Keepers fill this bird feeder through a sloping lid that they lift with their fingertips. Shut, it rests on two sides, 260 mm over their outer faces and 248 mm apart inside, and on a front rail. Measured down the slope from the hinge seam's middle, the feeder's front edge is at 77.6 mm. Two hinges lie 94 mm either side of the lid's middle, with leaves 0.7 mm thick on its top face. Each leaf has two holes, 4.6 mm from the seam's middle and 6 mm either side of the hinge's middle, for screws that reach 5.2 mm into the wood. A hand may press on it with 30 N. It is used under cover, and 2,000 are needed a year.

Fingertips need an edge to lift, so the lid runs past the front. At 86 mm long, starting 0.25 mm from the seam's middle, it overhangs by 8.6 mm. Its upper front edge is eased to 1.5 mm.

Plywood 6 mm thick keeps the screw points inside; they would come through a 4 mm board. It also carries the hand: 30 N in the middle of 248 mm gives 1,860 N·mm on 516 mm³, or 3.6 MPa, without counting the rail's help.

The panel is 260 mm wide, flush with the sides, and crosscut from strip. The router eases the edge and drills four 1.4 mm pilots from the top face in the same setting. They go right through, so the screws can't bottom. The lid needs no catch, as its weight keeps it down on the sides.

The part in OpenSCAD (millimetres):

```openscad
// Lid. Its origin lies on top of the seam.

$fn = 96;

WIDTH = 260;
PLY = 6;
SEAM = 0.5;
LID_W = 86;
LID_R = 1.5;  // eased front edge
HINGE_X = 94;  // from the middle
PILOT_D = 1.4;  // drilled through, so that no screw bottoms
HINGE_HX = [4.6, 4.6];  // each hole of a leaf: from the pin's axis
HINGE_HY = [-6, 6];  // each hole of a leaf: along the pin, from the middle
SCREW_XS = [for (x = [-HINGE_X, HINGE_X], d = HINGE_HY) x + d];
SCREW_Y = HINGE_HX[0];

eps = 0.01;

// Section across the lid: y to the right, z up
module lid_profile() {
    translate([-SEAM / 2 - LID_W, -PLY])
        hull() {
            square([LID_W, PLY - LID_R]);
            translate([LID_R, 0])
                square([LID_W - LID_R, PLY]);
            translate([LID_R, PLY - LID_R])
                circle(r = LID_R);
        }
}

module lid() {
    rotate([90, 0, 90])
        linear_extrude(height = WIDTH, center = true)
            lid_profile();
}

module screw_holes() {
    for (x = SCREW_XS)
        translate([x, -SCREW_Y, -PLY - eps])
            cylinder(d = PILOT_D, h = PLY + 2 * eps);
}

difference() {
    lid();
    screw_holes();
}
```
